Each end of a machine's welded steel base is open between two legs, and a removable panel has to keep chips and hands out; 400 are needed a year, and they get knocked by feet and trolleys. The legs are 150 mm square and lean inward by 4° toward the floor in both directions, so the gap between them is 1,281 mm at 141 mm above the floor and 1,331 mm at 497 mm, with a cross rail's top at 135 mm and a tube's underside at 500 mm. Each leg offers two M6 threads in the face toward the gap, 20 mm behind its outer face and 144 and 214 mm below its top, measured along the leg from 500 mm, and one person must be able to lift the panel out from outside.

The opening is a trapezium that leans, so the panel is one too. It is laser-cut from 2 mm DC01 and bent only along its two sloping sides, where 34 mm lips run along the legs with 2 mm of play at each side.

The lips point outward. That puts the four screws in the open, and the panel itself sits back between the legs, where a trolley meets the legs first. The lip edges stay about 10 mm inside the legs' outer faces. The holes are 9 mm for M6, which leaves 1.5 mm each way for the welded legs' position; 7 mm holes would leave only 0.5 mm. The play is for the legs too: a welded gap of this width commonly varies by ±3 mm (ISO 13920, class A), and with 0.3 mm at each side the panel would jam once the gap is more than 0.6 mm short. With 2 mm it still has 1 mm in all in the shortest gap, and 3.5 mm at each side in the longest. Washers of 18 mm, 1.6 mm thick, lie under the heads, and up to two more at each screw pack the space between lip and leg. The screws are M6 x 16, so that about 9 mm still reaches the leg through the thickest packing.

The top and bottom edges are plain and clear the tube by about 3 mm and the rail by 6 mm. A notch in the middle of the lower edge, 11 mm high and narrowing from 125 to 95 mm, makes a 17 mm gap with the rail for lifting, which takes the fingers and stops the hand. A slot this long and over 20 mm high lets an arm through (ISO 13857), and an 18 mm notch would make it 24 mm. With the panel 1.5 mm up in its holes and the rail welded 1 mm low, the gap is still only 19.5 mm. The fingers go in while each side still has a screw, because a side without one drops about 5 mm, until its lip meets the rail. With no lip along the top or bottom, the wide middle can drum. I accept that for two bends instead of four.

The part in CadQuery (millimetres):

```python
"""End skirt. It is drawn lying flat: the origin is on its inner face, in the middle of the lower edge, which stands 141 mm above the floor; y runs up its slope and z outward."""

import math
import cadquery as cq

SHEET = 2
SHEET_GAP = 2  # to each side, as the welded gap varies by 3 either way; washers pack it at the screws
TUBE_Z = 500
LEG = 150
LEAN = 4
LEG_X = 741
LEG_Y = 1429
SLOPE = math.tan(math.radians(LEAN))
FOOT_H, SOLE_T = 14, 20
LEG_H = TUBE_Z - FOOT_H - SOLE_T
SKIRT_BACK, SKIRT_LIP, SKIRT_Z, SKIRT_H = 44, 34, 141, 357
SKIRT_SCREW_Z, SKIRT_SCREW_IN = (286, 356), 20
FINGER_NOTCH = (125, 95, 11)  # the notch leaves 17 over the rail; more than 20 would let an arm through

CORNER_TILT = cq.Location((0, 0, 0), (-1, 1, 0), math.degrees(math.atan(math.sqrt(2) * SLOPE)))
CORNER_LEG = cq.Location((LEG_X, LEG_Y, TUBE_Z)) * CORNER_TILT
LEG_EDGE = LEG / 2 - SKIRT_SCREW_IN


def skirt_frame(leg, turn):
    """x along the skirt, y up its slope, z outward; leg is how far out the legs' tops stand."""
    out = leg + (LEG / 2 - SKIRT_BACK) / math.cos(math.radians(LEAN)) - (TUBE_Z - SKIRT_Z) * SLOPE
    plane = cq.Plane(origin=(out, 0, SKIRT_Z), xDir=(0, 1, 0), normal=(1, 0, -SLOPE))
    return cq.Location((0, 0, 0), (0, 0, 1), turn) * cq.Location(plane)


END_SKIRT = skirt_frame(LEG_Y, 90)


def on_leg(x, y, z):
    """A point of the corner leg, as seen from the skirt."""
    return (END_SKIRT.inverse * CORNER_LEG * cq.Location((x, y, z))).toTuple()[0]


def leg_line(x, y, inward):
    """Where a skirt's bend meets a leg's face: its x at the skirt's lower and upper edge."""
    a, b = (on_leg(x, y, z) for z in (0, -LEG_H))
    return [a[0] + (b[0] - a[0]) * (h - a[1]) / (b[1] - a[1]) + inward * (SHEET_GAP + 0.04) for h in (0, SKIRT_H)]


lower, upper = leg_line(-LEG / 2, LEG / 2 - SKIRT_BACK, 1)

# Flat sheet with the finger notch
wide, narrow, high = FINGER_NOTCH
back = 2.5 * SHEET
sheet = (
    cq.Workplane("XY")
    .polyline([
        (lower + back, 0),
        (-wide / 2, 0),
        (-narrow / 2, high),
        (narrow / 2, high),
        (wide / 2, 0),
        (-lower - back, 0),
        (-upper - back, SKIRT_H),
        (upper + back, SKIRT_H),
    ])
    .close()
    .extrude(SHEET)
    .edges("|Z")
    .edges(cq.selectors.BoxSelector((-wide / 2, high - 1, -1), (wide / 2, high + 1, SHEET + 1)))
    .fillet(3)
)

# Left flange, bent up along the leg
run = upper - lower
flange = (
    cq.Workplane(cq.Plane(origin=(lower, 0, 0), xDir=(-SKIRT_H, run, 0), normal=(run, SKIRT_H, 0)))
    .moveTo(-3 * SHEET, 0)
    .lineTo(-2 * SHEET, 0)
    .tangentArcPoint((2 * SHEET, 2 * SHEET))
    .lineTo(0, SKIRT_LIP)
    .lineTo(-SHEET, SKIRT_LIP)
    .lineTo(-SHEET, 2 * SHEET)
    .tangentArcPoint((-SHEET, -SHEET))
    .lineTo(-3 * SHEET, SHEET)
    .close()
    .extrude(math.hypot(run, SKIRT_H))
)
for z in SKIRT_SCREW_Z:
    hole = on_leg(-LEG / 2 - SHEET - SHEET_GAP, LEG_EDGE, z - TUBE_Z)
    flange = flange.cut(
        cq.Workplane(cq.Plane(origin=hole, normal=(SKIRT_H, -run, 0)))
        .workplane(offset=0.5)
        .circle(9 / 2)  # M6, with play for the welded legs
        .extrude(-3)
    )

result = sheet.union(flange).union(flange.mirror("YZ"))
```
